This panel is the visible top of a round cleaning robot. Measure from the robot's vertical axis and the floor, in mm.

- The surrounding rim has an inside radius of 155.6 and a crest at 78.5; stay below the crest.
- The deck underneath has its top at 72.5 and may carry a leaning hand.
- A turret ring of radius 38 rises through the middle to 77; its ears, 74.3 high, reach radius 48.5.
- A round key, 32.2 across with its top at 76.8, sits 112 ahead. Its 2.3 pivot pins lie crosswise at 73.75 in open saddles 74.8 high, out to 22.5 each side. Keep them in, but free to turn.
- The deck has six cups, 6.8 wide with floors at 64.5, each with a 3.3 hole from below: 112 ahead and 86 to each side, 20 ahead and 80, 88 behind and 118.
- No fixings may show.
- 60,000 a year.

A large visible face at this volume points to moulded ABS, with the show face in the cavity.

The disc is 310 across and 2.6 thick. Its edge turns down to 72.6, and so does a ring at radius 70. Both stop 0.1 above the deck, so a leaning hand closes that gap and the deck takes the load.

Six 6.2 mm bosses reach down into the cups and take thread-forming screws from below, which keeps the screws out of sight. On a plain plate, though, sink marks would show on top where the bosses stand: their walls are 2.15 thick at the root, 83% of the plate, and a show face bears about 60%. So each screw hole runs 0.8 up into the plate, and a groove 1.5 wide and 0.8 deep goes round each boss's root, which leaves the plate 1.8 thick there. The largest ball that fits inside the plastic at the root shrinks from 3.0 to 2.5 across, less than the plate's own 2.6.

The turret's hole is 78 across, 1 mm clear of the ring all round. The key's hole is 33 across and flares above the key's top, to lead the finger in. Around it the underside is recessed to 75 high, which lies 0.1 above the pivot pins: they can turn but not climb out. A soft-edged tongue, up to 1 mm high, runs from the turret past the key.

CAD program (build123d, mm):

```python
"""Top panel."""

from build123d import *

ADD = Mode.ADD
CUT = Mode.SUBTRACT
SIDES = (-1, 1)  # left, right


def both(*points):
    """Each point of the right side, and its twin on the left."""
    return [(x, side * y) for x, y in points for side in SIDES]


WALL, RIB, DRAFT, DEEP_DRAFT = 2, 1.4, 1, 0.6
BOSS = 6.2
PILOT = 2.3
PANEL_Z = 77
PANEL_R = 155
PANEL_T = 2.6
DECK_Z = (70.5, 72.5)
TONGUE_X, TONGUE_W, TONGUE_R, TONGUE_H = -141, (74, 96), 33, 1
PANEL_SCREWS = both((-112, 86), (-20, 80), (88, 118))
CUP_Z = 64.5
RELIEF_D, RELIEF_H = 9.4, 0.8  # groove round each boss's root, against sink marks
KEY_X = -112
KEY_D = 33
KEY_TOP = 76.8
TURRET_HOLE_R = 39.5


def drafted(sketch, height, draft=DRAFT, mode=ADD):
    """Extrudes a sketch; its walls lean in by the draft as they leave the sketch's plane."""
    solids = []
    for face in sketch.faces():
        normal = face.normal_at()
        solid = Solid.extrude(face, normal * height)
        walls = [f for f in solid.faces() if abs(f.normal_at().dot(normal)) < 0.5]
        solids.append(solid.draft(walls, Plane(face.center(), z_dir=normal * height), draft) if draft else solid)
    add(solids, mode=mode)


def prism(points, z, draft=DRAFT, r=0, inset=0, mode=ADD, on=Plane.XY):
    """A drafted polygon from z[0] to z[1]."""
    turn = sum(a[0] * b[1] - a[1] * b[0] for a, b in zip(points, points[1:] + points[:1]))
    with BuildSketch(on.offset(z[0])) as plan:
        Polygon(*(points if turn > 0 else points[::-1]), align=None)
        if inset:
            offset(amount=-inset, kind=Kind.INTERSECTION)
        if r:
            fillet(plan.vertices(), r)
    drafted(plan.sketch, z[1] - z[0], draft, mode)


def rounds(points, d, z, draft=DRAFT, mode=ADD, on=Plane.XY):
    """Drafted bosses, pins or holes, d across at z[0], running to z[1]."""
    with BuildSketch(on.offset(z[0])) as plan:
        with Locations(*points):
            Circle(d / 2)
    drafted(plan.sketch, z[1] - z[0], draft, mode)


def pilots(points, z, d=PILOT):
    """Drafted holes for thread-forming screws, with their mouths at z[0]."""
    rounds(points, d + 0.08, z, 0.8, CUT)


def side_view(profile):
    """Sketch in x and z. A point is (x, z), or (x, z, fillet)."""
    with BuildSketch(Plane.XZ) as section:
        Polygon(*[p[:2] for p in profile], align=None)
        for p in profile:
            if len(p) > 2:
                fillet(section.vertices().sort_by_distance((*p[:2], 0))[0], p[2])
    return section.sketch.face()


def turned(profile, mode=ADD, arc=(0, 360)):
    """Revolves a side view about z."""
    add(Solid.revolve(side_view(profile), arc[1] - arc[0], Axis.Z).rotate(Axis.Z, arc[0]), mode=mode)


ACROSS = Plane.XZ  # sketches in x and z; its normal points to the left

under = PANEL_Z - PANEL_T
with BuildPart() as panel:
    with BuildSketch(Plane.XY.offset(PANEL_Z - 0.2)) as tongue:
        Polygon((TONGUE_X, -TONGUE_W[0] / 2), (0, -TONGUE_W[1] / 2), (0, TONGUE_W[1] / 2), (TONGUE_X, TONGUE_W[0] / 2), align=None)
        fillet(tongue.vertices().group_by(Axis.X)[0], TONGUE_R)
    drafted(tongue.sketch, TONGUE_H + 0.4, 72)
    prism([(TONGUE_X, PANEL_Z + TONGUE_H), (-8, PANEL_Z), (9, PANEL_Z - 0.1), (9, 90), (TONGUE_X, 90)], (-60, 60), 0, mode=CUT, on=ACROSS)  # it fades out at the turret
    turned([(0, under), (PANEL_R - WALL, under), (PANEL_R - WALL + 0.1, DECK_Z[1] + 0.1), (PANEL_R, DECK_Z[1] + 0.1), (PANEL_R - 0.1, PANEL_Z - 0.4), (PANEL_R - 0.6, PANEL_Z), (0, PANEL_Z)])
    turned([(0, under), (TURRET_HOLE_R - 0.5, under), (TURRET_HOLE_R - 0.5, PANEL_Z - 0.5), (TURRET_HOLE_R + 1, PANEL_Z + 1), (0, PANEL_Z + 1)], CUT)
    with Locations((KEY_X, 0)):
        turned([(0, under), (26, under), (25, PANEL_Z - WALL), (KEY_D / 2, PANEL_Z - WALL), (KEY_D / 2, KEY_TOP), (KEY_D / 2 + 2, KEY_TOP + 2), (0, KEY_TOP + 2)], CUT)
    turned([(70, under), (70 + RIB, under), (70 + RIB - 0.1, DECK_Z[1] + 0.1), (70.1, DECK_Z[1] + 0.1)])  # stiffening ring
    root = under + RELIEF_H  # the bosses and their holes start at the groove's floor
    rounds(PANEL_SCREWS, RELIEF_D, (under, root), mode=CUT)
    rounds(PANEL_SCREWS, BOSS, (CUP_Z, root), -DEEP_DRAFT)
    pilots(PANEL_SCREWS, (CUP_Z, root))

result = panel.part
```
